- Small upright on a robot's vacuum hand. It carries a sensor box and guides the cable that comes down to it from the tool flange.
- Datum: flange axis (x = 0) and flange face (z = 0), z upward.
- Carried by the hand's aluminium side plate, 10 mm thick, whose front edge is at x = 150 mm from z = −105 to −400 mm. Joined for good.
- A valve plate is screwed flat to the side plate's outer face, at y = −95 mm. It reaches right to that front edge, from z = −110 to −408 mm.
- Sensor box: 30 × 150 mm, centred at (185, −205), with two M4 screws at z = −139 and −271 mm.
- Three cable stand-offs with M5 studs point forward at z = −110, −215 and −320 mm.
- Hoses pass overhead, so stay below z = −40 mm.
- Load: box and cable, under 1 kg, shaken at every pick. Cables may touch the edges.
- 200 a year.

With under 1 kg to carry, strength is no issue; the threads and the joint set the size. The mast is laser-cut from 10 mm 6061, the same thickness as the side plate, so the two butt flush and weld along 243 mm of edge. The weld goes on the inner face only, at y = −85 mm, and not right through: a bead on the outer face would lift the valve plate, which ends at the seam.

It is 65 mm wide, from x = 150 to 215 mm. The sensor box then lies wholly on the plate with 15 mm in front of it. Its two M4 threads go right through.

The stand-offs screw into the front edge. An M5 thread in the middle of a 10 mm edge leaves 2.5 mm each side, enough for a cable tie, and each thread is 12 mm deep. They hold the cable clear in front of the box.

Above the side plate the mast narrows to 30 mm and ends at z = −50 mm, below the hoses. The blank is tumbled after tapping, so that its edges don't cut cable jackets.

The part in CadQuery (millimetres):

```python
"""Dress mast."""

import cadquery as cq

PITCH = {5: 0.8}

ADAPTER_H = 95
FRAME_X = (-140, 150)
FRAME_Y = 95
FRAME_T = 10
MAST_X = (185, 215)
MAST_Z = (-348, -50)
TIE_MOUNT_Z = (-110, -215, -320)
SENSOR_BOX = (185, -205)

FRAME_TOP = -ADAPTER_H - FRAME_T
SENSOR_BOX_SCREWS = [(0, -66), (0, 66)]

# Plate
mast = (
    cq.Workplane("XZ", origin=(0, FRAME_T - FRAME_Y, 0))
    .polyline([
        (FRAME_X[1], MAST_Z[0]),
        (MAST_X[1], MAST_Z[0]),
        (MAST_X[1], MAST_Z[1]),
        (MAST_X[0], MAST_Z[1]),
        (MAST_X[0], FRAME_TOP),
        (FRAME_X[1], FRAME_TOP),
    ])
    .close()
    .extrude(FRAME_T)
)
mast = mast.edges("|Y and (>X or >Z)").fillet(5)
mast = mast.edges(cq.selectors.NearestToPointSelector((MAST_X[0], FRAME_T / 2 - FRAME_Y, FRAME_TOP))).fillet(15)

# M4 threads for the sensor box
mast = (
    mast.copyWorkplane(cq.Workplane("XZ", origin=(SENSOR_BOX[0], -FRAME_Y, SENSOR_BOX[1])))
    .pushPoints(SENSOR_BOX_SCREWS)
    .hole(4)
)

# M5 threads for the tie mounts; the core hole ends three pitches under the thread
mast = (
    mast.copyWorkplane(cq.Workplane("YZ", origin=(MAST_X[1], FRAME_T / 2 - FRAME_Y, 0)))
    .pushPoints([(0, z) for z in TIE_MOUNT_Z])
    .cboreHole(5 - PITCH[5], 5, 12, depth=12 + 3 * PITCH[5])
)

result = mast
```
